Design the rear cap of a drone's slide-in lithium-ion battery, 50,000 a year. It is also the aircraft's tail. Datum: ground z = 0, centre x = 0, y aft.

The battery case, a tray and a lid of PC-ABS V0 that meet at z = 28, ends in a plate 44 mm wide at y = 64.7, from z = 10.1 to 46.5; the cap is joined to it for good. The plate is one apron on the tray and one on the lid, each leaning 0.6° forward away from z = 28. A circuit board, 40 × 23 × 1 mm, lies on that plate, centred at z = 22.2, with 2 mm holes at (±17.3, z 24.2). The cap must hold it.

Through the cap come:
- a USB-C shell, 8.94 × 3.26 mm, at x = 8.2, z = 17.3, ending at y = 73.2
- an oval button, 11.3 × 6 mm, at x = −8.6, z = 17.3
- four light bars, 1.4 × 3.6 mm, at x = ±4 and ±12, z = 28.5
- a latch, 14.6 mm wide, with wings inside the cap that measure 17.8 mm across, from z = 37.1 up, moving down 1.7 mm on a spring of up to 6.7 N based at z = 35

The aircraft's shell ends at y = 63, with its lip at z = 47.7. A fault in the cells must not set the cap alight.

Cells behind a thin wall call for a self-extinguishing plastic, so the cap is PC-ABS V0. Many such grades earn V-0 only at 1.5 mm; this one must be rated V-0 at 0.9 mm or less. It is injection moulded and pulled aft. The wall is 0.95 mm, since every gram flies. The rim leans with the aircraft's tail edge and stops the battery there.

The USB-C shell ends at y = 73.2, proud of the cap's curve. An oval panel, 32 × 10 mm, rises to that level round socket and button. The small windows leave 0.05 to 0.2 mm of gap a side.

Inside, two 3 mm posts press the board against the case, and pegs on them enter its holes, so it needs no screws. A shelf at z = 35 carries the latch spring, and two guides keep the latch straight.

A ledge down each flank meets the case's plate for ultrasonic welding. Ridges 0.3 mm high melt there into flat beads 0.1 mm thick. A rib 19 mm wide along the lower edge gives the fingers a grip.

The model, in CadQuery:

```python
"""Battery end cap, drawn as welded, with flat beads. For the mould, make_battery_cap(melted=False) gives it with the ridges."""

from math import atan2, cos, radians, tan
import cadquery as cq

WALL = 1.05
THIN = 0.95
DRAFT = tan(radians(1))
RIB_DRAFT = tan(radians(0.6))
SIDES = (1, -1)
PLAN_Z = 50
NOSE_PLAN = [(0, -72.2, 100), (20.3, -68.8, 4), (23.3, -62, 3), (32, -57, 3), (34.3, -12, 3)]
FLANK_X, WAIST_Y = 23, -0.5
PLAN = NOSE_PLAN + [(FLANK_X, WAIST_Y, 1.5), (FLANK_X, 69.6, 7), (0, 72.6, 100)]
TAIL_Y = 63
TAIL_LEAN = 0.3
TAIL_LIP_Z = 47.7
CASE_SPLIT = 28
APRON_Y = 64.7
WELD_LEDGE_X = 20.9
WELD_RIDGE_H = 0.3
WELD_T = 0.1
CAP_LOW, GRIP_X = 9, 9.7
CAP_FACE = [(0, CAP_LOW, 0), (22.7, CAP_LOW, 3), (23.5, 25, 200), (23.1, TAIL_LIP_Z - 0.1, 0.3), (0, TAIL_LIP_Z - 0.1, 0)]
PANEL_Z, PANEL_L, PANEL_H, PANEL_Y = 17.3, 32, 10, 73.2
USB_X = 8.2
USB_W = 8.94
USB_H = 3.26
BUTTON_X = -8.6
BUTTON_L = 11.3
BUTTON_H = 6
GAUGE_XS, GAUGE_Z, GAUGE_W, GAUGE_H = (-12, -4, 4, 12), 28.5, 1.4, 3.6
LATCH_X = 7.3
LATCH_LOW = 37.1
LATCH_TRAVEL = 1.7
LATCH_SHELF = 35
PACK_T = 1.0
BOARD_HOLE_D = 2.0
PACK_Z = 22.2
PACK_HOLES = [(s * 17.3, 2) for s in SIDES]


def outline(workplane, points, grow=0.0):
    """A closed wire through (x, y, corner radius), set outward by grow."""
    corners = [cq.Vector(p[0], p[1]) for p in points]
    turn = 1 if sum(a.cross(b).z for a, b in zip(corners, corners[1:] + corners[:1])) > 0 else -1
    ends = []
    for k, corner in enumerate(corners):
        before = (corner - corners[k - 1]).normalized()
        after = (corners[(k + 1) % len(corners)] - corner).normalized()
        bend = atan2(before.cross(after).z, before.dot(after))
        out = cq.Vector(before.y + after.y, -before.x - after.x).normalized() * turn
        corner = corner + out * (grow / cos(bend / 2))
        if points[k][2]:
            convex = 1 if bend * turn > 0 else -1
            radius = max(points[k][2] + convex * grow, 0.1)
            run = radius * tan(abs(bend) / 2)
            middle = corner - out * (convex * radius * (1 / cos(bend / 2) - 1))
            ends.append((corner - before * run, middle, corner + after * run))
        elif abs(bend) > 1e-9:
            ends.append((corner,))
    last = ends[0][0]
    path = workplane.moveTo(last.x, last.y)
    for end in ends:
        if (end[0] - last).Length > 1e-6:
            path = path.lineTo(end[0].x, end[0].y)
        if len(end) == 3:
            path = path.threePointArc(end[1], end[2])
        last = end[-1]
    return path.close().val()


def both(half):
    """The whole outline of which half is the side x >= 0."""
    return list(half) + [(-x, y, r) for x, y, r in reversed(half) if x]


def rect(x0, x1, y0, y1, r=0):
    return [(x0, y0, r), (x1, y0, r), (x1, y1, r), (x0, y1, r)]


def oval(x, y, length, height):
    return rect(x - length / 2, x + length / 2, y - height / 2, y + height / 2, min(length, height) / 2)


def stack_y(points, levels):
    """A sketch in (x, z) lofted through (y, grow) levels: drafted walls and chamfers."""
    wires = [outline(cq.Workplane("XZ", origin=(0, y, 0)), points, grow) for y, grow in levels]
    return cq.Workplane(obj=cq.Solid.makeLoft(wires, True))


def tapered_y(points, y0, y1, draft=DRAFT, grow=0.0):
    """A sketch in (x, z) extruded from y0, narrowing toward y1."""
    return stack_y(points, [(y0, grow), (y1, grow - draft * abs(y1 - y0))])


def across(points, x0=-60, x1=60):
    """A sketch in (y, z) extruded along x."""
    return cq.Workplane("YZ", origin=(x0, 0, 0)).polyline(points).close().extrude(x1 - x0)


def peg_y(at, y0, y1, d, draft):
    """A round boss along y, d across at y0 and narrowing toward y1."""
    length = abs(y1 - y0)
    way = cq.Vector(0, y1 - y0, 0)
    return cq.Workplane(obj=cq.Solid.makeCone(d / 2, d / 2 - draft * length, length, cq.Vector(at[0], y0, at[1]), way))


def pair(*features):
    """Features of one side, with their mirror images."""
    return [*features, *(f.mirror("YZ") for f in features)]


def walls(inset=0.0, z0=0, z1=60):
    """The body's plan, drafted outward toward the floor."""
    wires = [
        outline(cq.Workplane("XY", origin=(0, 0, z)), both(PLAN), DRAFT * (PLAN_Z - z) - inset)
        for z in (z0, z1)
    ]
    return cq.Workplane(obj=cq.Solid.makeLoft(wires, True))


def tail_edge(z):
    return TAIL_Y + TAIL_LEAN * (2 * z / TAIL_LIP_Z - 1)


def tail_room():
    """All that lies behind the aircraft shell's leaning tail edge and under its lip."""
    return across([(tail_edge(0), 0), (90, 0), (90, TAIL_LIP_Z), (tail_edge(TAIL_LIP_Z), TAIL_LIP_Z)])


def cap_body(inset=0.0):
    return walls(inset).intersect(tapered_y(both(CAP_FACE), TAIL_Y - 0.5, 80, grow=-inset))


def cap_windows():
    latch = tapered_y(rect(-LATCH_X - 0.15, LATCH_X + 0.15, LATCH_LOW - LATCH_TRAVEL, 55, 1.2), TAIL_Y - 1, 76, RIB_DRAFT, 0.1)
    small = [oval(USB_X, PANEL_Z, USB_W + 0.4, USB_H + 0.4), oval(BUTTON_X, PANEL_Z, BUTTON_L + 0.3, BUTTON_H + 0.3)]
    small += [oval(x, GAUGE_Z, GAUGE_W + 0.1, GAUGE_H + 0.1) for x in GAUGE_XS]
    return [latch] + [tapered_y(points, 68, 76, 0) for points in small]


def panel_pocket():
    return tapered_y(oval(0, PANEL_Z, PANEL_L - 1.6, PANEL_H - 2.2), 68, PANEL_Y - 1.1)


def ledge_y(z):
    """The face of the cap's ledges, one weld's thickness behind the aprons."""
    return APRON_Y + WELD_T - RIB_DRAFT * abs(z - CASE_SPLIT)


def behind_aprons():
    return across([(ledge_y(z), z) for z in (0, CASE_SPLIT, 60)] + [(80, 60), (80, 0)])


def weld_ridge(start, end, way, melted):
    """An energy director: moulded as a right-angled ridge, it melts into a flat bead of the same section."""
    run = cq.Vector(*end) - cq.Vector(*start)
    half = WELD_RIDGE_H**2 / WELD_T / 2 if melted else WELD_RIDGE_H
    crest = [(WELD_T, -half), (WELD_T, half)] if melted else [(0, -half), (WELD_RIDGE_H, 0), (0, half)]
    plane = cq.Plane(origin=start, xDir=way, normal=run)
    return cq.Workplane(plane).polyline([(-0.2, half), (-0.2, -half), *crest]).close().extrude(run.Length)


def cap_ridges(melted):
    """Down both ledges, against the tray's apron and the lid's."""
    runs = [(CASE_SPLIT - 0.5, CAP_LOW + 3.5), (CASE_SPLIT + 0.5, TAIL_LIP_Z - 2)]
    return pair(*[weld_ridge(*[(WELD_LEDGE_X + 0.5, ledge_y(z), z) for z in run], (0, -1, 0), melted) for run in runs])


def make_battery_cap(melted=True):
    board_top, pegs = APRON_Y + PACK_T, [(x, PACK_Z + z) for x, z in PACK_HOLES]
    grip = tapered_y(rect(-GRIP_X, GRIP_X, CAP_LOW - 1.3, CAP_LOW + 0.8, 0.6), TAIL_Y - 0.5, 74).intersect(walls(0.3))
    cap = (
        cap_body()
        .union(stack_y(oval(0, PANEL_Z, PANEL_L, PANEL_H), [(70, 0.8), (PANEL_Y - 0.8, 0.1), (PANEL_Y, -0.7)]))
        .union(grip)
        .intersect(tail_room())
        .cut(cap_body(THIN))
        .cut(panel_pocket())
    )
    for window in cap_windows():
        cap = cap.cut(window)
    # the board's posts and pegs, the spring's shelf, the latch's guides, and a ledge down each flank for the weld
    inside = [peg_y(at, 73, board_top, 3, RIB_DRAFT) for at in pegs]
    inside += [tapered_y(rect(-3, 3, LATCH_SHELF - 1.1, LATCH_SHELF + 0.04), 73, APRON_Y + 0.1, RIB_DRAFT)]
    inside += pair(tapered_y(rect(LATCH_X + 1.8, LATCH_X + 3, 36, 47), 73, APRON_Y, RIB_DRAFT))
    inside += pair(tapered_y(rect(WELD_LEDGE_X - 0.1, 25, CAP_LOW, 50), 73, TAIL_Y, RIB_DRAFT).intersect(behind_aprons()))
    room = cap_body(WALL / 2)
    for feature in inside:
        cap = cap.union(feature.intersect(room))
    for at in pegs:
        cap = cap.union(peg_y(at, board_top, APRON_Y + 0.1, BOARD_HOLE_D - 0.06, 0.3))
    for ridge in cap_ridges(melted):
        cap = cap.union(ridge)
    return cap


result = make_battery_cap()
```
